Please design the joint between the insulating pull rod and the hollow actuating rod in each pole of an SF6 circuit breaker. Heights are from the joint pin's axis.

- Pull rod, below: a fork with a 21 mm gap and a 16 mm pin. Its tips reach 20 above the pin and its floor lies 46 below. It rocks by half a degree.
- Actuating rod, above: end face at 30, 40 mm across; thread M27 x 2, 31 deep; then a 24 mm bore. A 6 mm locking pin crosses it at 85, square to the joint pin.
- Hot gas from the arc comes down that bore. It should leave through four 16 mm vents centred at 200, and not fill the bore below them.
- Load: 6.4 kN of pull at each opening.
- In assembly the part passes through guide rings of 40 mm bore.

900 a year.

One turned piece joins the rods and steers the gas. It is C45, turned and threaded against the tailstock; then the tongue is milled and the joint pin's hole is made. The locking hole waits until the part is in its rod.

- **Tongue:** 20 mm thick, with 0.5 mm of play on each side in the fork. Its flats run up to 23, 3 mm past the fork's tips. The pin presses with 6400/(16 x 20) = 20 MPa, and the section beside the hole, 424 mm², sees 15 MPa.
- **Body:** 39 mm across, so it passes the guide rings. Its shoulder at 30 takes the push of closing; the M27 stud, 26 mm long, takes the pull.
- **Stem:** 23.6 mm, filling the bore up to 190. From there a cone narrows to 8 mm at 204, in front of the vents, and turns the gas outward.
- **Locking hole:** 6 mm at 85, through the solid stem, so the thread can't work loose. It is drilled through rod and stem together, square to the joint pin, once the shoulder is tight, and then deburred. Where the thread brings the tongue to rest is chance, so holes drilled apart would not meet.

The small centre hole in the cone's tip is for the tailstock.

The part in CadQuery (millimetres):

```python
"""Rod eye. Screwed into the actuating rod and pinned; its cone turns the gas out through the vents. The origin is on the rod pin."""

import math
import cadquery as cq

LEVER_T = 20
ROD_PIN_D = 16
EYE_H = 315
ROD_H = 345
ROD_D, ROD_BORE = 40, 24
ROD_VENT, VENT_D, LOCK_PIN_AT, LOCK_PIN_D = 170, 16, 55, 6  # the vents stay between the two guides
EYE_SEAT, EYE_THREAD, EYE_STUD, EYE_NOSE, EYE_FLAT_END = ROD_H - EYE_H, 27, 26, 18, 23
CENTRE_DEPTH = 4  # of a 60 degree centre hole

r, cone, centre = ROD_BORE / 2 - 0.2, EYE_SEAT + ROD_VENT + VENT_D / 4, CENTRE_DEPTH * math.tan(math.pi / 6)

# The chamfer and the DIN 76 relief of the thread
pitch = 2
step = 0.7 * pitch
thread_r = EYE_THREAD / 2
thread_tip = EYE_SEAT + EYE_STUD

blank = (
    cq.Workplane("XZ")
    .moveTo(0, -EYE_NOSE)
    .lineTo(19.5 - 4, -EYE_NOSE)
    .tangentArcPoint((19.5, -EYE_NOSE + 4), relative=False)
    .lineTo(19.5, EYE_SEAT)
    .lineTo(thread_r - step, EYE_SEAT)
    .lineTo(thread_r - step, EYE_SEAT + 2 * pitch)
    .lineTo(thread_r, EYE_SEAT + 2 * pitch)
    .lineTo(thread_r, thread_tip - step)
    .lineTo(thread_r - step, thread_tip)
    .lineTo(r, thread_tip)
    .lineTo(r, cone - 14)
    .lineTo(4, cone)
    .lineTo(centre, cone)
    .lineTo(0, cone - CENTRE_DEPTH)
    .close()
    .revolve(360, (0, 0), (0, 1))
)

flats = (
    cq.Workplane("XY", origin=(0, 0, -EYE_NOSE))
    .pushPoints([(0, -LEVER_T / 2 - 6), (0, LEVER_T / 2 + 6)])
    .rect(ROD_D, 12)
    .extrude(EYE_NOSE + EYE_FLAT_END)
)
rod_pin = cq.Workplane("XZ").circle(ROD_PIN_D / 2).extrude(ROD_D, both=True)
lock_pin = (
    cq.Workplane("YZ", origin=(0, 0, EYE_SEAT + LOCK_PIN_AT))
    .circle(LOCK_PIN_D / 2)
    .extrude(ROD_D, both=True)
)

result = blank.cut(flats).cut(rod_pin).cut(lock_pin)
```
